A rover's camera looks up from its deck through a short mast, and this is the mast's lower section. Heights count from the deck. Below, it slips over a fixed ring 50.92 mm in diameter and 13 high, and a hand-tightened M3 screw at height 9 keeps it there. Above, a clear disc rests on its end at 47.5 mm; the disc has a 50.85 mm spigot reaching 11.5 down inside and a 53.6 mm rim. A hood with an M55 x 0.75 internal thread, 7.5 long, clamps that rim. A light path 37 mm across must stay open, free of glare. Someone may push the mast sideways with 50 N at 142 mm. It is used outdoors in dust, and two are needed a year.

The ring below and the disc above ask for nearly the same bore, so one straight 51 mm bore fits both and clears the light path. That allows turning from tube, with thread and disc seat cut in line with the bore.

The body is 58 mm across and 40 high. Above it, a 7.5 mm spigot carries the M55 x 0.75 thread, with a relief groove at its root. The wall is thinnest in that groove, at 1.4 mm. The push bends it there with 50 x 102 = 5,100 N mm, or under 2 MPa, so 6061 is ample.

The 3.5 mm wall gives the M3 thumb screw seven turns of thread. A bead 59.5 mm across rings the body at each end, with chamfered rims, except the lowest, on the deck: it is drawn sharp and must be broken by 0.3 mm when the tube is turned. Black anodising keeps down stray reflections.

The part in CadQuery (millimetres):

```python
"""Lens tube."""

import cadquery as cq

EDGE_BREAK = 0.3
TUBE_D = 58
TUBE_BORE = 51
TUBE_L = 40
BEAD_D, BEAD_H = 59.5, 2
TUBE_THREAD = 55
TUBE_SPIGOT = 7.5
THUMB_Z, THUMB_TURN = 9, -30
THUMB_D = 3

PANE_Z = TUBE_L + TUBE_SPIGOT
TUBE_RELIEF = (TUBE_THREAD - 1.2, 1.6)

neck, width = TUBE_RELIEF[0] / 2, TUBE_RELIEF[1]
spigot = [(TUBE_THREAD / 2 - 0.5, PANE_Z), (TUBE_THREAD / 2, PANE_Z - 0.5)]
relief = [(TUBE_THREAD / 2, TUBE_L + width), (neck, TUBE_L + width), (neck, TUBE_L)]
bead = [(BEAD_D / 2 - 0.5, TUBE_L), (BEAD_D / 2, TUBE_L - 0.5)]
waist = [(BEAD_D / 2, TUBE_L - BEAD_H), (TUBE_D / 2, TUBE_L - BEAD_H), (TUBE_D / 2, BEAD_H), (BEAD_D / 2, BEAD_H), (BEAD_D / 2, 0)]

# Radius and height of each corner of a turned piece.
tube = (
    cq.Workplane("XZ")
    .polyline([(TUBE_BORE / 2, 0), (TUBE_BORE / 2, PANE_Z), *spigot, *relief, *bead, *waist])
    .close()
    .revolve(360, (0, 0), (0, 1))
)
tube = (
    tube.edges("%CIRCLE")
    .filter(lambda e: BEAD_H / 2 < e.Center().z < TUBE_L - BEAD_H / 2 and e.radius() > BEAD_D / 2 - 0.1)
    .chamfer(EDGE_BREAK)
)

thumb_hole = (
    cq.Workplane("YZ", origin=(0, 0, THUMB_Z))
    .circle(THUMB_D / 2)
    .extrude(TUBE_D / 2 + 1)
    .rotate((0, 0, 0), (0, 0, 1), THUMB_TURN)
)

result = tube.cut(thumb_hole)
```
